One pulley should serve five shafts in a robot's elbow and wrist: three motor shafts and two driven ones. All are 14 mm across with a 5 mm key and an M5 thread in the end. The motor shafts have no shoulder near the pulley. The driven shafts reach 20.5 mm into it from the face it rests on.

The belts are HTD 5M, 9 mm wide. Two of them join equal pulleys: 640 mm long at 260 mm centres, and 450 mm at 165 mm. The belt's middle runs 6 mm in from the pulley's outer end, where a loose 44 mm washer closes that side. Peak torque is 2.6 N m, top speed 4,000 rpm, in a dry closed housing. 1,500 a year.

The belts settle the tooth count: 640 − 2 × 260 = 120 mm, or 24 pitches of 5 mm. The outside diameter is then 37.06 mm.

Overall length is 21 mm, 0.5 mm more than the driven shafts reach, so the end screw clamps the pulley and not the shaft. The toothed face is 12 mm for the 9 mm belt. It has one fixed 44 mm flange, and the loose washer makes the other, so the grooves can be milled from the open end.

On the motor shafts nothing backs the pulley up. An M4 set screw in the 26 mm hub holds it against the washer.

Torque goes through the key: 2.6 / 0.007 = 370 N, under 20 MPa on the keyway's flank. Aluminium 6061 carries that and keeps the fast parts light. It is turned from bar.

The model, in CadQuery:

```python
"""Small pulley."""

from math import cos, hypot, pi, radians, sin
import cadquery as cq


def polar(r, angle):
    return r * cos(radians(angle)), r * sin(radians(angle))


LEAD = 0.5
SHAFT_D, KEY = 14, 5
GRUB = 4
BELT_PITCH = 5
BELT_LINE = 0.57
GROOVE_DEPTH, GROOVE_R, GROOVE_FLANK, GROOVE_TIP_R = 2.16, 1.56, 7, 0.48  # the HTD 5M pulley groove: depth, root radius, lean of each flank, tip radius
SMALL_TEETH = 24
PULLEY_L = 21
PULLEY_FACE = 12
PULLEY_RIM = 3.5
SMALL_HUB, PULLEY_GRUB_Z = 26, 3.5


def spun(points):
    return cq.Workplane("XZ").polyline(points).close().revolve(360, (0, 0), (0, 1))


def keyway_top(d, width):
    return d / 2 + width / 2 - 0.2  # DIN 6885


def pulley_r(teeth):
    return round(teeth * BELT_PITCH / pi / 2 - BELT_LINE, 2)


def toothed_rim(teeth, z, height):
    """The toothed rim, with one groove on +x."""
    r = pulley_r(teeth)
    du, v = polar(GROOVE_R, 90 + GROOVE_FLANK)
    u = r - GROOVE_DEPTH + GROOVE_R + du
    dm, dh = polar(GROOVE_DEPTH, GROOVE_FLANK)
    mouth, half = u + dm, v + dh
    groove = (
        cq.Workplane("XY", origin=(0, 0, z - 1))
        .moveTo(u, v)
        .threePointArc((r - GROOVE_DEPTH, 0), (u, -v))
        .lineTo(mouth, -half)
        .lineTo(mouth, half)
        .close()
        .extrude(height + 2)
    )
    rim = cq.Workplane("XY", origin=(0, 0, z)).circle(r).extrude(height)
    for k in range(teeth):
        rim = rim.cut(groove.rotate((0, 0, 0), (0, 0, 1), k * 360 / teeth))
    return (
        rim.edges("|Z")
        .filter(lambda e: hypot(e.Center().x, e.Center().y) > r - 0.01)
        .fillet(GROOVE_TIP_R)
    )


face = PULLEY_L - PULLEY_FACE
r = pulley_r(SMALL_TEETH)
hub_r = SMALL_HUB / 2
flange_r = round(2 * (r + PULLEY_RIM)) / 2
bore_r = SHAFT_D / 2

# Hub and flange
body = spun([
    (0, 0),
    (hub_r - LEAD, 0),
    (hub_r, LEAD),
    (hub_r, face - 2),
    (flange_r - LEAD, face - 2),
    (flange_r, face - 2 + LEAD),
    (flange_r, face - LEAD),
    (flange_r - LEAD, face),
    (0, face),
])

# Toothed rim, with a lead-in at its free end
envelope = spun([
    (0, face - 1),
    (r + 1, face - 1),
    (r + 1, PULLEY_L - LEAD - 1),
    (r - LEAD - 1, PULLEY_L + 1),
    (0, PULLEY_L + 1),
])
rim = toothed_rim(SMALL_TEETH, face, PULLEY_FACE).intersect(envelope)

# Bore, keyway and grub screw
bore = spun([
    (0, 0),
    (bore_r + LEAD, 0),
    (bore_r, LEAD),
    (bore_r, PULLEY_L - LEAD),
    (bore_r + LEAD, PULLEY_L),
    (0, PULLEY_L),
])
keyway = cq.Workplane("XY").box(
    keyway_top(SHAFT_D, KEY), KEY, PULLEY_L, centered=(False, True, False)
)
grub = cq.Workplane("XZ", origin=(0, 0, PULLEY_GRUB_Z)).circle(GRUB / 2).extrude(-SMALL_HUB)

result = body.union(rim).cut(bore).cut(keyway).cut(grub)
```
